This is the flexible gear of a 30:1 strain wave reducer. From its open end, a 34 × 6.3 mm ball bearing is centred at 3.75 mm and pushes it out by 0.45 mm at two opposite places, which travel round it at up to 8,500 rpm. There it meshes with a rigid ring of 62 teeth, 35.84 mm at the tips and 37.1 mm at the roots, from the open end to 8 mm. Each bearing turn shifts it by two teeth. A 38 mm bore surrounds it from 8.5 to 20 mm. It is clamped between a 70 mm ring at 20.8 mm, which is relieved inside 54.5 mm, and a cover at 23 mm, whose 70 mm bore centres its rim. A rear cover lies 0.5 mm before the open end. M3 screws pass on a 64 mm circle, eight from 22.5 degrees and two at 0 and 180, and a 3 mm pin on a 63 mm circle at 90. Torque is 4 N m rated and 17 N m peak. The shop has only stock hobs. Need: 3,000 a year.

Fatigue from the wave decides this part, so it is thin wherever it bends. It is die forged in 42CrMo4, so the grain follows the bend. It is hobbed while the wall is still thick, then turned thin.

Sixty teeth of module 0.6 fit over the bearing. The wall is 0.25 mm under them and 0.15 mm at the mouth, where the wave is widest. The barrel is 0.22 mm thick, with a neck of 0.18 mm before a 1.2 mm bend. The diaphragm runs outward, 0.21 mm thick at its edges and 0.14 mm midway, to a stiff 2.2 mm flange. At 17 N m the neck sees 17/(2π × 0.0171² × 0.00018) = 51 MPa of shear.

The flange stands 13.3 mm past the full teeth, so the hob may be 25 mm across at most. The upper flanks are milled after it. They fall away by 0.03 mm toward the mouth, because the bent barrel opens there like a cone.

The shop's stock hobs can't cut these teeth. At module 0.6 they have 20 degree flanks and teeth 0.94 mm thick, while these spaces need 25 degrees and π × 0.6 − 0.29 = 1.59 mm. So this part gets its own hob, as it gets its own forging die: module 0.6, 25 degree flanks, teeth 1.59 mm thick with tips rounded for the 0.25 mm roots, and 25 mm across. It is bought from a hob maker and ordered together with the die, because no part can be cut before it comes. 3,000 parts a year share its cost.

The part in FreeCAD (millimetres):

```python
"""Flexspline. Origin at the open end."""

import math
import FreeCAD as App
import Part
from FreeCAD import Vector

PILOT_PLAY = 0.005  # off the flange's rim, which is ground to match the cover's measured bore
EDGE = 0.3
LEAD_IN = 0.5
EDGE_BREAK = 0.1
M3_CLEAR = 3.5
SUPPORT_W = 7
SEAL_W = 4.5
WASHER_H = 0.8
PIN_D = 3
PIN_PCD = 63
PIN_PLAY = 0.1
RATIO = 30
FLEX_TEETH = 2 * RATIO
MODULE, PRESSURE_ANGLE = 0.6, 25  # cut with this part's own hob: stock ones have 20 degrees and thinner teeth
THINNING = 0.65  # off the flexspline's teeth: wide roots share the bending
ENGAGEMENT = 0.48  # low teeth: their working depth on the major axis
FLEX_CLEARANCE = 0.22
TOOTH_ROOT_R, TOOTH_TIP_R = 0.25, 0.1
FACE_D, FACE_R, CREST_W = 35.4, 3, 0.24  # above this circle each flank leans back in a flat arc, the face, which carries the load
CROWN = 0.03  # each face falls away in an arc from the plane of the balls, by this at the mouth, where the cone is widest
FLEX_ROOT_D = MODULE * (FLEX_TEETH - 2.5)
FLEX_TIP_D = FLEX_ROOT_D + 2 * (ENGAGEMENT + FLEX_CLEARANCE)
FLANGE_PCD, FLANGE_HOLES, COVER_SCREWS = 64, 8, 2
FLANGE_ANGLES = [(k + 0.5) * 360 / FLANGE_HOLES for k in range(FLANGE_HOLES)]
COVER_SCREW_ANGLES = [k * 360 / COVER_SCREWS for k in range(COVER_SCREWS)]
WEB_T = 0.8
REAR_BOSS_H = 7.5
REAR_PLATE = 5.5
SPLINE_W = 6
OUTER_D, OUTER_W = 70, 14.3
INNER_PROUD = 1
PLUG_ANGLE = 90
FLEX_FLANGE_T, FLEX_FLANGE_ID = 2.2, 54
TOOTH_L, TOOTH_RUNOUT, TOOTH_LEAD_IN = 7.5, 2, 0.3
BARREL_WALL, NECK_WALL, NECK_L = 0.22, 0.18, 2
DIAPHRAGM_MID, DIAPHRAGM_EDGE = 0.14, 0.21
BEND_R, FLANGE_BLEND = 1.2, 0.5
MOUTH_LEAD_IN, MOUTH_LEAD_L = 0.1, 1.5  # a long cone: it thins the rim where the wave bends it most
MOUTH_GAP = 0.5  # between the open end and the rear cover
WAVE_OD = 34
WAVE_W = 6.3
COLLAR_W = 1
SPLINE_Z = REAR_BOSS_H + REAR_PLATE
INNER_Z = SPLINE_Z + SPLINE_W
OUTER_Z = INNER_Z + INNER_PROUD
FLANGE_Z = OUTER_Z + OUTER_W
COVER_Z = FLANGE_Z + FLEX_FLANGE_T
FLEX_Z = SPLINE_Z + MOUTH_GAP
FLEX_L = FLANGE_Z - FLEX_Z + DIAPHRAGM_EDGE
WASHER_Z = SEAL_W + WEB_T
LOWER_BEARING_Z = WASHER_Z + WASHER_H
COLLAR_Z = LOWER_BEARING_Z + SUPPORT_W
CAM_Z = COLLAR_Z + COLLAR_W
BALL_Z = CAM_Z + WAVE_W / 2


def polar(d, angle):
    """The point at that angle on a circle of diameter d."""
    return Vector(d / 2 * math.cos(math.radians(angle)), d / 2 * math.sin(math.radians(angle)), 0)


def bolt_circle(d, angles):
    return [polar(d, a) for a in angles]


def flank(d):
    """Degrees from the middle of a flexspline tooth to its involute at diameter d."""
    alpha = math.radians(PRESSURE_ANGLE)
    at = math.acos(MODULE * FLEX_TEETH * math.cos(alpha) / d)
    thickness = math.pi / 2 - THINNING / MODULE
    return math.degrees(thickness / FLEX_TEETH + math.tan(alpha) - alpha - math.tan(at) + at)


def arc_middle(start, end, center):
    """The middle of the short arc from start to end about the center."""
    return center + ((start + end) * 0.5 - center).normalize() * (start - center).Length


def round_corner(corner, along, center, radius):
    """Start, middle and end of the round between a line and an arc about the center.

    The line runs along the given direction, into the tooth space. A negative radius rounds the tooth's tip.
    """
    along = Vector(along).normalize()
    arc_r = (corner - center).Length
    offset = corner + Vector(along.y, -along.x, 0) * radius - center
    reach = offset.dot(along)
    shift = math.sqrt(reach ** 2 - offset.dot(offset) + (arc_r + radius) ** 2) - reach
    middle = center + offset + along * shift
    on_line = corner + along * shift
    on_arc = center + (middle - center) * (arc_r / (arc_r + radius))
    return [on_line, arc_middle(on_line, on_arc, middle), on_arc]


def space_section(relief):
    """Outline of one tooth space of the flexspline: round roots, involute flanks, arched faces set back by the relief, and round tips."""
    pitch, eased = 360 / FLEX_TEETH, math.degrees(2 * relief / FACE_D)
    middle_d, crest_d, open_d = (FLEX_ROOT_D + FACE_D) / 2, FLEX_TIP_D + 0.01, FLEX_TIP_D + 0.4
    root = polar(FLEX_ROOT_D, flank(FLEX_ROOT_D))
    middle = polar(middle_d, flank(middle_d))
    face = polar(FACE_D, flank(FACE_D) - eased)
    crest = polar(crest_d, math.degrees(CREST_W / crest_d) - eased)

    flank_center = Part.Circle(root, middle, face).Center
    chord = crest - face
    face_center = (face + crest) * 0.5 + Vector(chord.y, -chord.x, 0).normalize() * math.sqrt(FACE_R ** 2 - (chord.Length / 2) ** 2)

    root_round = round_corner(root, polar(FLEX_ROOT_D, pitch - flank(FLEX_ROOT_D)) - root, flank_center, TOOTH_ROOT_R)
    tip_round = round_corner(crest, crest - polar(crest_d, 0), face_center, -TOOTH_TIP_R)
    near = root_round + [arc_middle(root_round[-1], face, flank_center), face,
                         arc_middle(face, tip_round[-1], face_center)] + tip_round[::-1]

    # The far side mirrors the near one about the middle of the space
    turn = polar(2, pitch)
    far = [Vector(turn.x * p.x + turn.y * p.y, turn.y * p.x - turn.x * p.y, 0) for p in reversed(near)]

    edges = [Part.Arc(*near[i:i + 3]).toShape() for i in (0, 2, 4, 6)]
    edges += Part.makePolygon([near[-1], near[-1] * (open_d / crest_d), far[0] * (open_d / crest_d), far[0]]).Edges
    edges += [Part.Arc(*far[i:i + 3]).toShape() for i in (0, 2, 4, 6)]
    edges.append(Part.LineSegment(far[-1], near[0]).toShape())
    return Part.Wire(edges)


def flex_space():
    """Cutter for one tooth space of the flexspline: crowned from the mouth to the plane of the balls, straight behind it."""
    balls = BALL_Z - FLEX_Z
    sections = [space_section(CROWN * (1 - z / balls) ** 2).translated(Vector(0, 0, z))
                for z in (-LEAD_IN, balls / 2, balls)]
    crowned = Part.makeLoft(sections, True)
    end = max(crowned.Faces, key=lambda f: f.CenterOfMass.z)
    return crowned.fuse(end.extrude(Vector(0, 0, TOOTH_L + TOOTH_RUNOUT - balls)))


def flexspline_section():
    """Half section of the hat: toothed rim, barrel, thinned neck, bend, waisted diaphragm and flange."""
    bore, tip, rim, recess = WAVE_OD / 2, FLEX_TIP_D / 2, (OUTER_D - PILOT_PLAY) / 2, FLEX_FLANGE_ID / 2
    seat, top, inner_r = FLANGE_Z - FLEX_Z, COVER_Z - FLEX_Z, BEND_R - NECK_WALL
    neck = seat - inner_r

    def line(*points):
        return Part.makePolygon([Vector(r, 0, z) for r, z in points]).Edges

    def arc(start, end, center):
        start, end, center = [Vector(r, 0, z) for r, z in (start, end, center)]
        return [Part.Arc(start, arc_middle(start, end, center), end).toShape()]

    edges = line((bore, FLEX_L - BEND_R), (bore, MOUTH_LEAD_L), (bore + MOUTH_LEAD_IN, 0), (tip - TOOTH_LEAD_IN, 0), (tip, LEAD_IN),
                 (tip, TOOTH_L), (bore + BARREL_WALL, TOOTH_L + TOOTH_RUNOUT), (bore + BARREL_WALL, neck - NECK_L),
                 (bore + NECK_WALL, neck - NECK_L / 2), (bore + NECK_WALL, neck))
    edges += arc((bore + NECK_WALL, neck), (bore + BEND_R, seat), (bore + BEND_R, neck))
    edges.append(Part.Arc(Vector(bore + BEND_R, 0, seat),
                          Vector((bore + BEND_R + recess - FLANGE_BLEND) / 2, 0, FLEX_L - DIAPHRAGM_MID),
                          Vector(recess - FLANGE_BLEND, 0, seat)).toShape())
    edges += line((recess - FLANGE_BLEND, seat), (rim - EDGE_BREAK, seat), (rim, seat + EDGE_BREAK), (rim, top - EDGE),
                  (rim - EDGE, top), (recess + EDGE, top), (recess, top - EDGE), (recess, FLEX_L + FLANGE_BLEND))
    edges += arc((recess, FLEX_L + FLANGE_BLEND), (recess - FLANGE_BLEND, FLEX_L), (recess - FLANGE_BLEND, FLEX_L + FLANGE_BLEND))
    edges += line((recess - FLANGE_BLEND, FLEX_L), (bore + BEND_R, FLEX_L))
    edges += arc((bore + BEND_R, FLEX_L), (bore, FLEX_L - BEND_R), (bore + BEND_R, FLEX_L - BEND_R))
    return Part.Face(Part.Wire(edges))


# The wave bearing bends it out by 0.45 into full mesh at two places; it is drawn round, as made
flexspline = flexspline_section().revolve(Vector(0, 0, 0), Vector(0, 0, 1), 360)
hole_h = COVER_Z - FLEX_Z + 1
holes = [Part.makeCylinder(M3_CLEAR / 2, hole_h, p) for p in bolt_circle(FLANGE_PCD, FLANGE_ANGLES + COVER_SCREW_ANGLES)]
holes += [Part.makeCylinder((PIN_D + PIN_PLAY) / 2, hole_h, p) for p in bolt_circle(PIN_PCD, [PLUG_ANGLE])]
flexspline = flexspline.cut(holes)
space = flex_space()
flexspline = flexspline.cut([space.rotated(Vector(0, 0, 0), Vector(0, 0, 1), (k + 0.5) * 360 / FLEX_TEETH)
                             for k in range(FLEX_TEETH)])

result = flexspline
Part.show(result)
```
